This part closes the bottom of the oil separator, a helium vessel in which oil collects and is drawn off through a tube from above.

Take the lower end of the vessel's shell as zero.
- Shell: 304 tube, 114.3 mm outside, 108.3 mm bore, cut square. It stands on your part, which must centre it.
- Drain tube: its open mouth hangs at +6.0 mm, 45 mm from the axis. As little oil as possible should stay below it.
- Foot: a flat 304 strip, 44 mm wide, fixed across the underside.

The safety valve opens at 26 bar, and the vessel must hold 39 bar without yielding. Inside are helium and oil, after the cooler. All joints are permanent and must be helium tight; one coded welder makes them. Quantity: 150 a year.

A domed end would curve up where the drain tube hangs, 45 mm out, and would keep a pool in its middle. A flat floor lets the tube's mouth stand 3 mm above it everywhere, so only about 3 × 9,200 mm³ = 28 cm³ of oil stays behind.

Flat ends need thickness. The disc is 10 mm thick at its rim and 13 mm across the bore. Even taken as 10 mm throughout and free to tilt at its edge, it sees 1.24 × 3.9 × (54.15/10)² = 142 MPa at 39 bar; 304 yields at about 200.

It is turned from 304 bar, the same steel as the shell and foot it is welded to. The 114.3 mm rim carries the shell's end. Above it a spigot, 108.0 mm across and 3 mm high, centres the shell with 0.3 mm of play and backs the round seam. A 1 mm chamfer leads the spigot in. The underside is plain and flat for the foot.

The part in FreeCAD (millimetres):

```python
"""Separator floor. Its underside lies on z = 0; the shell's lower end, the brief's zero, stands at z = 10."""

import FreeCAD as App
import Part
from FreeCAD import Vector

SPIGOT_H = 3  # centres the end of a vessel in its shell, and backs the weld
VESSEL_D = 114.3
VESSEL_WALL = 3
VESSEL_BORE = VESSEL_D - 2 * VESSEL_WALL
FLOOR_T = 10


def boss(d, z0, z1):
    return Part.makeCylinder(d / 2, z1 - z0, Vector(0, 0, z0))


def rims(piece, *which):
    """The round edges about z, each named by its diameter and height."""
    return [e for e in piece.Edges if isinstance(e.Curve, Part.Circle) and any(abs(2 * e.Curve.Radius - d) < 0.005 and (e.Curve.Center - Vector(0, 0, z)).Length < 0.005 for d, z in which)]


top = FLOOR_T + SPIGOT_H
floor = boss(VESSEL_D, 0, FLOOR_T)
floor = floor.fuse(boss(VESSEL_BORE - 0.3, FLOOR_T, top)).removeSplitter()
floor = floor.makeChamfer(1, rims(floor, (VESSEL_D, 0), (VESSEL_BORE - 0.3, top)))

result = floor
Part.show(result)
```
